Hand lever for a saddle clamp on a child's bike, worked by a parent without tools, 30,000 a year.

Datum is the axis of its steel pivot pin, 10 mm across and 13 mm long. A 6 mm draw bolt is screwed through the middle of the pin and leaves it to the left. Around the bolt lies an acetal washer with a hollow of 10 mm radius, whose bottom is 9.4 mm from the datum when the clamp is shut. Shutting the lever must pull the bolt at least 1.5 mm against up to 1,300 N, and it must stay shut by itself. It may swing up to 180°.

The collar it clamps is 32 mm across and 20 mm high, with its axis 33 mm to the left and 19.5 mm forward of the datum. The shut lever should lie close round the collar, with nothing to catch clothing. A parent may press its end with 150 N. Rain is normal.

A curved blade with a cam at one end is a natural die casting: aluminium A380, 13 mm high, with 1.5° of draft each way from the middle. The eye's pin hole and slot are machined, and the lever is coated black.

The eye is the cam, 8.5 mm in radius and 1 mm off the pin's axis. Over a 170° swing it draws the bolt about 1.9 mm. It comes to rest 10° past its peak, so the bolt's pull holds it shut. A 6.4 mm slot lets the 6 mm bolt swing through the eye and leaves a 3.3 mm cheek on each side to press on the washer. The slot's end meets the bolt and stops the opening.

The blade curves round the collar, and its tip rests on the collar's front, which is the shut stop. It thins from about 5 mm near the eye to 3.5 mm at the tip. With 150 N square on the end, the root sees about 105 MPa. The worst place is about a third of the way along, where the blade is 4.3 mm thick and the arm still 29 mm: with the draft taken off, it sees about 120 MPa, three quarters of the alloy's yield of around 160.

The part in OpenSCAD (millimetres):

```openscad
// Lever.

$fn = 96;

COLLAR_D = 32;
CLAMP_BOLT_D = 6;
CLAMP_BOLT_Y = 19.5;
PIVOT_X = -33;
PIVOT_D = 10;
PIVOT_PLAY = 0.1;
CAM_R = 8.5;
CAM_THROW = 1;
CAM_PAST = 10;
LEVER_H = 13;
LEVER_TIP_T = 3.5;
LEVER_DRAFT = 1.5;
LEVER_SLOT = 6.4;
LEVER_SLOT_TURN = -18;
CAM_CENTRE = CAM_THROW * [cos(CAM_PAST), sin(CAM_PAST)];

TIP_FILLET = 1.2;
BLADE_FN = 360;
eps = 0.01;

reach = -PIVOT_X;
tip = -CLAMP_BOLT_Y - COLLAR_D / 2;
outer_centre = [reach, 0];
outer_r = LEVER_TIP_T - tip;
inner_centre = [reach, -2];
inner_r = -tip - 2;
tip_x = 1 + reach - TIP_FILLET; // centres of the tip's fillets

half_h = LEVER_H / 2;
slope = tan(LEVER_DRAFT);

function unit(v) = v / norm(v);

// The lower point where the cam's circle meets another circle.
function cam_meets(centre, r) =
    let (
        d = norm(centre - CAM_CENTRE),
        u = unit(centre - CAM_CENTRE),
        a = (CAM_R * CAM_R - r * r + d * d) / (2 * d),
        h = sqrt(CAM_R * CAM_R - a * a)
    )
    CAM_CENTRE + a * u + h * [u.y, -u.x];

// A round boss that narrows upwards with the draft.
module drafted_boss(centre, r) {
    translate(centre)
        cylinder(h = half_h, r1 = r, r2 = r - half_h * slope);
}

// The blade curves round the collar, and its tip stops on the collar's front.
module blade() {
    intersection() {
        difference() {
            drafted_boss(outer_centre, outer_r, $fn = BLADE_FN);
            translate([inner_centre.x, inner_centre.y, -eps])
                cylinder(
                    h = half_h + 2 * eps,
                    r1 = inner_r - eps * slope,
                    r2 = inner_r + (half_h + eps) * slope,
                    $fn = BLADE_FN
                );
        }
        translate([1 - reach, -2 * reach, -eps])
            cube([tip_x - 1 + reach, 2 * reach, half_h + 2 * eps]);
    }

    outer_y = outer_centre.y
        - sqrt(pow(outer_r - TIP_FILLET, 2) - pow(tip_x - reach, 2));
    inner_y = inner_centre.y
        - sqrt(pow(inner_r + TIP_FILLET, 2) - pow(tip_x - reach, 2));
    hull() {
        drafted_boss([tip_x, outer_y], TIP_FILLET);
        drafted_boss([tip_x, inner_y], TIP_FILLET);
    }
}

// The draft rounds the inner corner at p; a and b point from p into the metal,
// square to the two walls.
module inner_corner(p, a, b) {
    difference() {
        linear_extrude(half_h)
            polygon([p, p + a, p + b]);
        translate(p)
            cylinder(h = half_h + eps, r1 = 0, r2 = (half_h + eps) * slope);
    }
}

// The eye is the cam.
module half_casting() {
    drafted_boss(CAM_CENTRE, CAM_R);
    blade();

    p = cam_meets(outer_centre, outer_r);
    inner_corner(p, unit(CAM_CENTRE - p), unit(outer_centre - p));

    q = cam_meets(inner_centre, inner_r);
    inner_corner(q, unit(CAM_CENTRE - q), unit(q - inner_centre));
}

module lever_casting() {
    half_casting();
    mirror([0, 0, 1]) half_casting();
}

module pivot_hole() {
    cylinder(h = LEVER_H + 2 * eps, d = PIVOT_D + PIVOT_PLAY, center = true);
}

module slot() {
    rotate(LEVER_SLOT_TURN)
        translate([-1.5 * CAM_R, -CLAMP_BOLT_D / 2 - 1, -LEVER_SLOT / 2])
            cube([3 * CAM_R, 2 * CAM_R, LEVER_SLOT]);
}

difference() {
    lever_casting();
    pivot_hole();
    slot();
}
```
